- Output shaft of a waterproof steering servo: 3.0 N·m at stall, 125 N sideways at the horn, travel 90° each way.
- Heights in mm from the lower bearing's underside.
- Bearings: 5 × 9 × 3 at 0; 6 × 10 × 3 at 13.7. A 6 × 1 O-ring seals above the latter.
- Driving pinion: 10 teeth, module 0.5, 20°, shift +0.4, axis 10.5 away, teeth from 6.2 to 10.8.
- The pinion's own wheel, radius 7.08, turns above it from 10.8 to 13.4.
- The train's first wheel, radius 7.52, turns below the pinion on the same axis, from 3.3 to 4.3.
- Horn: 25-tooth spline, 5.96 across, 4 deep, M3 screw; shaft tip at 22.7. The housing ends at 18.5.
- Stop pin 2.5 m6 × 6, radius 5.5, opposite the pinion at mid travel, from 7.4 to 13.4; it halts at 105° each way.
- Sensor coupler: oblong, 3.8 × 3.1 nominal, pressed in from below up to height 6.
- The upper end gets wet. 5,000 a year.

Gear, journals and spline are one piece, so no joint has to carry 3.0 N·m. It is turned from 16MnCr5 bar, hobbed, splined and case hardened. The journals are ground, and nickel protects the wet end.

The wheel has 32 teeth on a 4.2 mm face; 375 N gives roughly 630 MPa at the root. The hub above it is 6.5 mm across, which clears the neighbouring wheel by 0.17 mm and makes the upper bearing's shoulder, with 0.15 mm of float. The hub below it is 5.7 mm across and clears the train's first wheel by 0.13 mm.

Below the spline a 5.3 mm groove lets the cutter run out and a 4 mm horn seat fully. With the M3 thread inside, it is the thinnest section that carries the torque, and sees about 114 MPa.

The stop pin's hole leaves only 0.4 mm to the tooth roots. Those teeth never carry load, because the pin stays at least 75° from the mesh. A step in the hole sets the pin's height. The hole is honed to 2.495 to 2.500 mm after hardening, 0.002 to 0.013 mm smaller than the m6 pin: that grips the pin, and puts at most some 840 MPa in that hardened 0.4 mm wall. A 2.48 mm hole would be 0.022 to 0.028 mm smaller than the pin, which means roughly 1,400 to 1,800 MPa and can crack the wall.

The oblong socket keys the sensor coupler. Journals of 4.99 and 5.99 mm slide into their bearings by hand.

CAD program (CadQuery, mm):

```python
"""Output gear, built upward from the lower bearing's underside; the Z_ heights count from the servo's bottom face, 20.3 lower."""

import math
import cadquery as cq

MESH_4 = (10, 32, 0.5, 0.4, 0.025)
PRESSURE_ANGLE = 20


def wheel_of(mesh):
    return dict(teeth=mesh[1], module=mesh[2], shift=-mesh[3], backlash=mesh[4])


def tip_r(gear):
    return gear["module"] * (gear["teeth"] / 2 + 1 + gear["shift"])


OUTPUT_WHEEL = wheel_of(MESH_4)
FIRST_FACE = 1.0
SECOND_FACE = 1.2
OUTPUT_FACE = 4.2
END_PLAY = 0.05
FACE_GAP = 0.35  # between gears that overlap; their end floats close it by 0.25 at most
Z_FIRST = 23.6  # undersides
Z_SECOND = Z_FIRST + FIRST_FACE + FACE_GAP
Z_THIRD = Z_SECOND + SECOND_FACE + FACE_GAP
Z_OUTPUT = Z_THIRD + END_PLAY
EDGE = 0.1
LEAD_IN = 0.2
LOWER_BEARING, UPPER_BEARING = (5, 9, 3), (6, 10, 3)  # MR95ZZ and MR106ZZ: bore, outside, width
Z_LOWER_BEARING = 20.3
Z_UPPER_BEARING = 34.0
JOURNAL_PLAY, SHAFT_FLOAT = 0.01, 0.15  # the gear and the cover lift off by hand
LOWER_HUB_D, UPPER_HUB_D, HUB_FILLET = 5.7, 6.5, 0.4
SPLINE_TEETH, SPLINE_D, SPLINE_ROOT_D, SPLINE_LAND = 25, 5.96, 5.44, 0.16  # standard 25T servo spline
Z_SPLINE, Z_TIP, SPLINE_LEAD = 39.2, 43.0, 0.3
RELIEF_D, RELIEF_W = 5.3, 0.6  # the spline runs out in this groove, so that a horn 4 deep seats on its end
HORN_THREAD, HORN_PITCH, HORN_TAP, HORN_DRILL = 3.0, 0.5, 5.5, 7.0  # for the M3 x 6 horn screw
SOCKET_L, SOCKET_W, SOCKET_H = 3.8, 3.1, 6.0  # takes the sensor coupler
GATE_ROOM_D, GATE_ROOM_H = 2.5, 0.6  # in the socket's floor, for the vestige of the coupler's gate
STOP_R = 5.5
STOP_HOLE = 2.495  # +0.005/0, honed after hardening; a tighter hole can crack the thin wall to the tooth roots
STOP_PILOT = 2.2
Z_STOP_PIN = 27.7


def level(z):
    return cq.Workplane("XY", origin=(0, 0, z))


def turned(points):
    """A round piece, from the (radius, z) corners of its half section."""
    return cq.Workplane("XZ").polyline(points).close().revolve(360, (0, 0, 0), (0, 1, 0))


def seat(x, z, diameter, depth, lead=LEAD_IN):
    """The room of a round seat with its lead-in; it runs from its mouth at z, upward if depth is positive."""
    r, way = diameter / 2, math.copysign(1, depth)
    room = turned([(0, z), (r + lead, z), (r, z + way * lead), (r, z + depth), (0, z + depth)])
    return room.translate((x, 0, 0))


def tooth_gaps(z, height, teeth, module, shift, backlash):
    """The gaps that a hob cuts; one tooth points along +x."""
    alpha, pitch = math.radians(PRESSURE_ANGLE), module * teeth / 2
    base, root, outer = pitch * math.cos(alpha), pitch + module * (shift - 1.25), pitch + module * (shift + 1.05)
    thickness = module * (math.pi / 2 + 2 * shift * math.tan(alpha)) - backlash
    involute = lambda a: math.tan(a) - a

    def flank(r, side):
        half = math.pi / teeth - thickness / (2 * pitch) - involute(alpha) + involute(math.acos(min(base / r, 1)))
        return r * math.cos(half), side * r * math.sin(half)

    radii = [root + (outer - root) * k / 6 for k in range(7)]
    gap = (
        level(z)
        .moveTo(*flank(root, -1))
        .spline([flank(r, -1) for r in radii[1:]], includeCurrent=True)
        .threePointArc((outer, 0), flank(outer, 1))
        .spline([flank(r, 1) for r in reversed(radii[:-1])], includeCurrent=True)
        .close()
        .extrude(height)
        .val()
    )
    return cq.Workplane("XY").polarArray(0, 180 / teeth, 360, teeth).eachpoint(lambda loc: gap.moved(loc))


def spline_outline():
    pitch, root, crest = 360 / SPLINE_TEETH, SPLINE_ROOT_D / 2, SPLINE_D / 2
    land = math.degrees(SPLINE_LAND / 2 / crest)
    tooth = [(crest, -land), (crest, land), (root, pitch / 2 - land), (root, pitch / 2 + land)]
    return [
        (r * math.cos(math.radians(angle + k * pitch)), r * math.sin(math.radians(angle + k * pitch)))
        for k in range(SPLINE_TEETH)
        for r, angle in tooth
    ]


H_WHEEL, H_HUB, H_JOURNAL, H_RELIEF, H_SPLINE, H_TIP = (z - Z_LOWER_BEARING for z in (Z_OUTPUT, Z_OUTPUT + OUTPUT_FACE, Z_UPPER_BEARING - SHAFT_FLOAT, Z_SPLINE - RELIEF_W, Z_SPLINE, Z_TIP))
STOP_DEPTH = Z_OUTPUT + OUTPUT_FACE - Z_STOP_PIN  # the pin is pressed down to a shoulder
LOWER_JOURNAL, UPPER_JOURNAL = LOWER_BEARING[0] - JOURNAL_PLAY, UPPER_BEARING[0] - JOURNAL_PLAY

lower, upper, tip, crest, h_shoulder = LOWER_JOURNAL / 2, UPPER_JOURNAL / 2, tip_r(OUTPUT_WHEEL), SPLINE_D / 2, LOWER_BEARING[2]
gear = turned([(0, 0), (lower - LEAD_IN, 0), (lower, LEAD_IN), (lower, h_shoulder), (LOWER_HUB_D / 2, h_shoulder), (LOWER_HUB_D / 2, H_WHEEL),
               (tip - EDGE, H_WHEEL), (tip, H_WHEEL + EDGE), (tip, H_HUB - EDGE), (tip - EDGE, H_HUB), (UPPER_HUB_D / 2, H_HUB), (UPPER_HUB_D / 2, H_JOURNAL),
               (upper, H_JOURNAL), (upper, H_RELIEF - LEAD_IN), (upper - LEAD_IN, H_RELIEF), (RELIEF_D / 2, H_RELIEF), (RELIEF_D / 2, H_SPLINE), (0, H_SPLINE)])
gear = (
    gear.edges("%CIRCLE")
    .filter(lambda e: e.radius() < UPPER_HUB_D and H_WHEEL - EDGE < e.Center().z < H_HUB + EDGE)
    .fillet(HUB_FILLET)
)
gear = gear.cut(tooth_gaps(H_WHEEL, OUTPUT_FACE, **OUTPUT_WHEEL))

# Parallel spline with a lead-in; it is broached, since the hob's finest module is too coarse
gear = gear.union(level(H_SPLINE).polyline(spline_outline()).close().extrude(H_TIP - H_SPLINE))
gear = gear.cut(turned([(crest - SPLINE_LEAD, H_TIP), (crest + EDGE, H_TIP), (crest + EDGE, H_TIP - SPLINE_LEAD - EDGE)]))

# Horn screw, coupler socket and stop pin
gear = (
    gear.cut(seat(0, H_TIP, HORN_THREAD, -HORN_TAP, EDGE))
    .cut(level(H_TIP).circle((HORN_THREAD - HORN_PITCH) / 2).extrude(-HORN_DRILL))
    .cut(level(0).slot2D(SOCKET_L, SOCKET_W, 90).extrude(SOCKET_H))  # oblong, so that it keys the coupler
    .cut(level(SOCKET_H).circle(GATE_ROOM_D / 2).extrude(GATE_ROOM_H))
    .cut(seat(-STOP_R, H_HUB, STOP_HOLE, -STOP_DEPTH, EDGE))
    .cut(level(H_HUB).center(-STOP_R, 0).circle(STOP_PILOT / 2).extrude(-OUTPUT_FACE))
)

result = gear
```
